A field robot's wheel drive has a short 15 mm countershaft, with a chain pinion on one end and a belt pulley on the other. This housing holds its two 6202 bearings (35 mm outside, 11 mm wide), whose outer faces are 28 mm apart, with a loose spacer 20 mm across and 6 mm long between the inner rings. It passes through a 44.3 mm hole in a 10 mm plate, reaching 8 mm beyond it on the pinion's side, and is held from the pulley's side by four M5 threads on a 58 mm circle. The pulley turns 11 mm from that face. The chain pulls with 1.9 kN at peak, 9 mm outside the first bearing. An end screw clamps the inner rings and must never load the balls. The yearly need is 40.

Two bearings in line under 1.9 kN of overhung chain pull call for one round piece, turned from 6061-T6 in two chuckings and then drilled.

The chain loads the near bearing most: 1.9 × 31.5 / 17 = 3.5 kN, just under a 6202's static rating. Each ring therefore sits at its full width in a 34.995 mm seat, against a shoulder.

The shoulders are 5.8 mm apart and the spacer is 6 mm long. That 0.2 mm lets the end screw clamp the inner rings while the outer ones stay free of side load. Between the shoulders a thin web with a 20.8 mm bore keeps the spacer central until the shaft goes in.

The body is 44 mm across, to slide into the plate. Its flange, 70 mm across and 4 mm thick, leaves room for low screw heads within the 11 mm before the pulley.

The model, in CadQuery:

```python
"""Countershaft housing. The web between the seats centres the spacer until the shaft goes in.

z runs from the housing's pinion end toward the pulley; the plate's face on the pulley's side is at z = 18."""

import cadquery as cq

PLATE_X = -102
PLATE_T = 10
CASE_X = PLATE_X - PLATE_T
COUNTER_X = -94
COUNTER_BEARING_D, COUNTER_BEARING_W = 35, 11  # 6202
CARTRIDGE_D, CARTRIDGE_L, CARTRIDGE_PCD, CARTRIDGE_FLANGE = 44, 28, 58, 4
CLEAR = {3: 3.4, 4: 4.5, 5: 5.5, 6: 6.6, 8: 9, 10: 11}
SNUG = 0.005  # off the bore for a ball bearing's outer ring, which a shoulder locates
FLOAT = 0.2  # a bearing pair's spacer is this much longer than the housing's shoulders are apart, so that the end screw never loads the balls


def half_section(*points):
    """Half the section of a round piece, as (diameter, z); a third number chamfers that corner."""
    corners = [cq.Vector(p[0] / 2, p[1], 0) for p in points]
    path = []
    for k, (p, corner) in enumerate(zip(points, corners)):
        if len(p) > 2:
            path += [corner + (corners[n % len(corners)] - corner).normalized() * p[2] for n in (k - 1, k + 1)]
        else:
            path.append(corner)
    return cq.Workplane("XZ").polyline(path).close()


flange, seat = COUNTER_X - CASE_X, COUNTER_BEARING_D - SNUG
back, first, second = flange + CARTRIDGE_FLANGE, COUNTER_BEARING_W, CARTRIDGE_L - COUNTER_BEARING_W - FLOAT
housing = half_section(
    (seat, 0, 0.5), (CARTRIDGE_D, 0, 0.5), (CARTRIDGE_D, flange), (70, flange, 0.5), (70, back, 0.5), (CARTRIDGE_D, back),
    (CARTRIDGE_D, CARTRIDGE_L, 0.5), (seat, CARTRIDGE_L, 0.5), (seat, second), (30, second), (30, second - 1.5), (20.8, second - 1.5),
    (20.8, first + 1.5), (30, first + 1.5), (30, first), (seat, first),
).revolve(360, (0, 0, 0), (0, 1, 0))
screw_holes = (
    cq.Workplane("XY", origin=(0, 0, flange))
    .polarArray(CARTRIDGE_PCD / 2, 45, 360, 4)
    .circle(CLEAR[5] / 2)
    .extrude(CARTRIDGE_FLANGE)
)

result = housing.cut(screw_holes)
```
